- Keeps the dirt in a pool robot's filter basket while the basket is carried to the bin. Taken off with wet fingers.
- Basket, seen from above, with y rearward: 177 mm wide; front end round about y 93; rear edge at y 233. A slot 90 mm wide with a round end runs in for the pump from the rear to y 176. The four corners at the rear have a 9 mm radius.
- The basket's wall is 1.8 mm thick and tapers inward by 0.8° on its way down. Its rim slopes up rearward by 8.2°, 3 mm below the plane of the robot's own rim.
- The basket is lifted out of the robot by a 10 mm bar across its inside at y 130. The bar's top is 14 mm below the rim there, so no hand reaches it with this lid on.
- Above it lies the robot's outer lid, a dome whose inside is 20 mm over that plane in the middle and falls toward the edges. It is always shut when the pump runs.
- Treated water, leaves, sand. No load but the flow.
- One per robot, 20,000 a year.

The outer lid is always shut in use, so this piece needs no catch: it can rest on the basket and be held down from above. Four upright ribs do that. They follow the dome's inside with 0.5 mm to spare, so the flow cannot lift the lid out. The same ribs are what the fingers grip. They lift this lid alone: it comes off before the basket is raised by its bar, and goes back on for the way to the bin, with the basket held by its sides.

The plate is 2.4 mm thick, has the basket's horseshoe outline and slopes with its rim. A skirt 1.3 to 2.2 mm thick reaches 4 mm down inside the wall with 0.25 mm of play, which centres the lid and keeps it from sliding off.

It is injection moulded in polypropylene, which stands treated water and knocks. The mould parts at the plate's sloping top, because the plate's edge narrows downward like the basket's wall. Ribs and skirt taper away from the plate so that both halves release.

The part in FreeCAD (millimetres):

```python
"""Basket lid."""

import math
import FreeCAD as App
import Part
from FreeCAD import Vector

SIDES = (1, -1)
WALL = 2.5
SEAM_Y = 195
RIM_Z = 217
RIM_TILT = 8.2
RIM = App.Placement(Vector(0, SEAM_Y, RIM_Z), App.Rotation(Vector(1, 0, 0), RIM_TILT))
MOUTH_Y = (93, 178)
LID_MID, LID_HALF, LID_REACH, LID_FULL = -58, 102, 146, 2.7
LID_ROWS = [(0, 0), (1.6, 5.5), (5, 11), (11, 15.5), (20, 18.5), (36, 20.5), (58, 22), (84, 22.7)]  # inset, height
DECK_Z = 21
BASKET_R, BASKET_REAR, BASKET_WALL, KEYHOLE_R = 88.5, 233, 1.8, 45
BASKET_CORNER = 9
PUMP_Y = 221


def upright(inset, z0, z1, draft):
    """The basket plan, set in at z0 and carried to z1; it narrows on the way by its draft."""
    lean = abs(z1 - z0) * math.tan(math.radians(draft))
    return Part.makeLoft([basket_plan(inset, z0), basket_plan(inset + lean, z1)], True, True)


def rib(a, b, z0, z1, t):
    """A drafted rib from a to b, t thick at its root z0."""
    a, b = Vector(*a), Vector(*b)
    lean = abs(z1 - z0) * math.tan(math.radians(0.6))
    ends = []
    for z, k in ((z0, 0), (z1, lean)):
        x, y = (b - a).Length / 2 - k, t / 2 - k
        ends.append(Part.makePolygon([Vector(x, -y, z), Vector(x, y, z), Vector(-x, y, z), Vector(-x, -y, z), Vector(x, -y, z)]))
    solid = Part.makeLoft(ends, True, True)
    solid.rotate(Vector(0, 0, 0), Vector(0, 0, 1), math.degrees(math.atan2(b.y - a.y, b.x - a.x)))
    solid.translate((a + b) * 0.5)
    return solid


def clamped_spline(points, start, end):
    """A cubic spline through points at parameters 0, 1, 2..., with the given end derivatives."""
    last = len(points) - 1
    c = list(points)
    for _ in range(50):
        c[0] = (points[0] * 6 + start * 2 - c[1] * 2) * 0.25
        for i in range(1, last):
            c[i] = (points[i] * 6 - c[i - 1] - c[i + 1]) * 0.25
        c[last] = (points[last] * 6 - end * 2 - c[last - 1] * 2) * 0.25
    poles = [points[0], points[0] + start * (1 / 3), *c[1:last], points[last] - end * (1 / 3), points[last]]
    curve = Part.BSplineCurve()
    curve.buildFromPolesMultsKnots(poles, [4] + [1] * (last - 1) + [4], [float(i) for i in range(last + 1)], False, 3)
    return curve.toShape()


def bow(half, reach, full, count=8):
    """A smooth arch from x = half to x = -half that reaches out along y; full: 2 is an ellipse, more is squarer."""
    fine = [Vector(half * math.cos(t), reach * math.sin(t) ** (2 / full), 0) for t in (math.pi / 2 * (k / 300) ** 2 for k in range(301))]
    run = [0]
    for a, b in zip(fine, fine[1:]):
        run.append(run[-1] + (b - a).Length)
    side = []
    for k in range(count):
        s = run[-1] * k / count
        i = max(j for j, r in enumerate(run) if r <= s)
        side.append(fine[i] + (fine[i + 1] - fine[i]) * ((s - run[i]) / (run[i + 1] - run[i])))
    points = [*side, Vector(0, reach, 0), *(Vector(-p.x, p.y, 0) for p in side[::-1])]
    step = math.copysign(run[-1] / count, reach)
    return clamped_spline(points, Vector(0, step, 0), Vector(0, -step, 0))


def above_rim(h, height=300):
    return Part.makeBox(800, 1000, height, Vector(-400, -500, h)).transformed(RIM.toMatrix())


def oval(inset, h):
    wire = Part.Wire([bow(LID_HALF - inset, way * (LID_REACH - inset), LID_FULL, 5) for way in SIDES])
    wire.translate(Vector(0, LID_MID, h))
    return wire


def dome(wall=0.0):
    curve = Part.BSplineCurve()
    curve.interpolate([Vector(x, y, 0) for x, y in LID_ROWS])
    profile, rows = curve.toShape(), []
    for k in range(13):
        u = profile.getParameterByLength(profile.Length * (k / 12) ** 1.35)
        at, along = profile.valueAt(u), profile.tangentAt(u)
        rows.append(oval(at.x + wall * along.y, at.y - wall * along.x))
    return Part.makeLoft(rows, True, False, False, 8)


def basket_plan(inset, z):
    """A horseshoe round the pump."""
    a, b = MOUTH_Y
    r = BASKET_R - inset
    rear = BASKET_REAR - inset
    keyhole = KEYHOLE_R + inset
    corner = BASKET_CORNER - inset
    corner_y = BASKET_REAR - BASKET_CORNER
    inner_x = KEYHOLE_R + BASKET_CORNER
    outer_x = math.sqrt((BASKET_R - BASKET_CORNER) ** 2 - (corner_y - b) ** 2)
    turn = math.degrees(math.atan2(corner_y - b, outer_x))

    def arc(x, y, radius, start, end):
        angles = [math.radians(d) for d in (start, (start + end) / 2, end)]
        return [Vector(x + radius * math.cos(t), y + radius * math.sin(t), z) for t in angles]

    right = [
        [Vector(r, a, z), Vector(r, b, z)],
        arc(0, b, r, 0, turn),
        arc(outer_x, corner_y, corner, turn, 90),
        [Vector(outer_x, rear, z), Vector(inner_x, rear, z)],
        arc(inner_x, corner_y, corner, 90, 180),
        [Vector(keyhole, corner_y, z), Vector(keyhole, PUMP_Y - 1, z)],
        arc(1, PUMP_Y - 1, keyhole - 1, 0, -90),
    ]
    left = [[Vector(-p.x, p.y, z) for p in reversed(piece)] for piece in reversed(right)]
    front = [Vector(-r, a, z), Vector(0, a - r, z), Vector(r, a, z)]
    keyhole_y = PUMP_Y - KEYHOLE_R - inset
    middle = [Vector(1, keyhole_y, z), Vector(-1, keyhole_y, z)]
    pieces = [front, *right, middle, *left]
    return Part.Wire([(Part.Arc(*p) if len(p) == 3 else Part.LineSegment(*p)).toShape() for p in pieces])


def basket_body(wall=0.0):
    return upright(wall, 226, DECK_Z, 0.8)


lid = basket_body().common(above_rim(-3))
lip = basket_body(BASKET_WALL + 0.25).common(above_rim(-7))
lip = lip.cut(upright(BASKET_WALL + 2, 170, 230, 0.6)).cut(above_rim(-2))
lid = lid.fuse(lip).removeSplitter()
lid = lid.cut(above_rim(-0.6)).removeSplitter()

room = dome(WALL + 0.5).transformed(RIM.toMatrix()).fuse(above_rim(-1, 1.5)).removeSplitter()
for a, b in (((0, 14), (0, 172)), ((-76, 105), (76, 105)), ((-60, 44), (-60, 212)), ((60, 44), (60, 212))):  # ribs to grip; the lid above keeps them down
    lid = lid.fuse(rib(a, b, 180, 245, 2.8).common(room)).removeSplitter()

result = lid
Part.show(result)
```
